Design the upright body of a small oil diffusion pump. It joins a boiler at 280 °C to a cooled wall at about 110 °C, with vacuum inside and air outside. The heater gives only 250 W, so little may leak up the wall.

Heights are from the body's lower end:
- Boiler floor: disc 54.9 mm across, 3 mm thick, flush with the lower end. Fluid stands to about 24 mm.
- Heater tube: 12.4 mm, from the front, axis at 11 mm.
- Side arm: to the right, axis at 75 mm. Its spigot is 19.9 mm and its collar 21.9 mm, with the collar's shoulder 27.8 mm from the body's axis.
- Nine fins: bores 56.7 mm. The lowest one's foot is at 87.6 mm, the highest one's top at 163 mm.
- Inlet flange: socket 55 mm, from 165 to 169 mm.
- Jets: a 51.8 mm skirt must pass down inside.

We need 1,500 a year.

Heat leak picks the material. In 304L with a 2.11 mm wall, about 16 W climbs from fluid to fins (0.016 × 365 × 170 / 64). Copper would pass about 370 W.

Stock tube of 57.15 mm has a 52.93 mm bore, which clears the skirt by 0.56 mm a side and needs no boring along its length. The rest is turning at the ends and under the fins, and milling of the cross holes.

Every vacuum joint and fin is furnace brazed, so each seat leaves about 0.05 mm a side for filler. The fin seat is turned to 56.6 mm and ends in a shoulder at 87.6 mm, which carries the lowest fin. A short taper at the top leads the fins on. The lower end is counterbored 55 mm by 3 mm for the floor, and the top 4 mm is turned to 54.9 mm for the flange.

The arm's 20 mm hole has a 22 mm spot face, so its collar stops at the right depth.

The part in FreeCAD (millimetres):

```python
"""Body tube."""

import FreeCAD as App
import Part
from FreeCAD import Vector

SLIP = 0.1
BODY_D, INLET_Z = 57.15, 182
BODY_BORE, BODY_Z, FIN_SEAT = 52.93, 4, 56.6  # 14 gauge wall, turned true under the fins
FLOOR_T = 3
END_SEAT = 55
FLANGE_H = 13
FLANGE_SOCKET = 4
BODY_H = INLET_Z - FLANGE_H + FLANGE_SOCKET - BODY_Z
HEATER_Z = 15
WELL_D = 12.5
FIN_T = 1.21
FIN_TOP, FIN_PITCH, FIN_COUNT = 167, 8.9, 9
COLLAR_H = 3
FIN_BOTTOM = FIN_TOP - (FIN_COUNT - 1) * FIN_PITCH
ARM_Z = 79
ARM_D = 22
ARM_SPIGOT, ARM_SEAT = 20, 27.8  # its shoulder stands on a spot face


def section(outside, inside):
    """Half section from two (radius, height) contours that both run upward."""
    points = [Vector(r, 0, z) for r, z in [*outside, *reversed(inside)]]
    return Part.Face(Part.makePolygon(points + points[:1]))


def radial(r, z, angle):
    """Place on a round wall, facing outward."""
    turn = App.Placement(Vector(0, 0, 0), App.Rotation(Vector(0, 0, 1), angle))
    return turn * App.Placement(Vector(r, 0, z), App.Rotation(Vector(0, 1, 0), 90))


BODY_OUT = [(BODY_D / 2, 0), (BODY_D / 2, FIN_BOTTOM - FIN_T - COLLAR_H - BODY_Z), (FIN_SEAT / 2, FIN_BOTTOM - FIN_T - COLLAR_H - BODY_Z),
            (FIN_SEAT / 2, BODY_H - FLANGE_SOCKET - 1.5), ((END_SEAT - SLIP) / 2, BODY_H - FLANGE_SOCKET), ((END_SEAT - SLIP) / 2, BODY_H)]
BODY_IN = [(END_SEAT / 2, 0), (END_SEAT / 2, FLOOR_T), (BODY_BORE / 2, FLOOR_T), (BODY_BORE / 2, BODY_H)]

# the fins slide over a lead-in, down to a shoulder
body = section(BODY_OUT, BODY_IN).revolve(Vector(0, 0, 0), Vector(0, 0, 1), 360)
for d, r, z, angle in ((WELL_D, 0, HEATER_Z, -90), (ARM_SPIGOT, 0, ARM_Z, 0), (ARM_D, ARM_SEAT, ARM_Z, 0)):
    hole = Part.makeCylinder(d / 2, BODY_D)
    hole.Placement = radial(r, z - BODY_Z, angle)
    body = body.cut(hole)

result = body
Part.show(result)
```
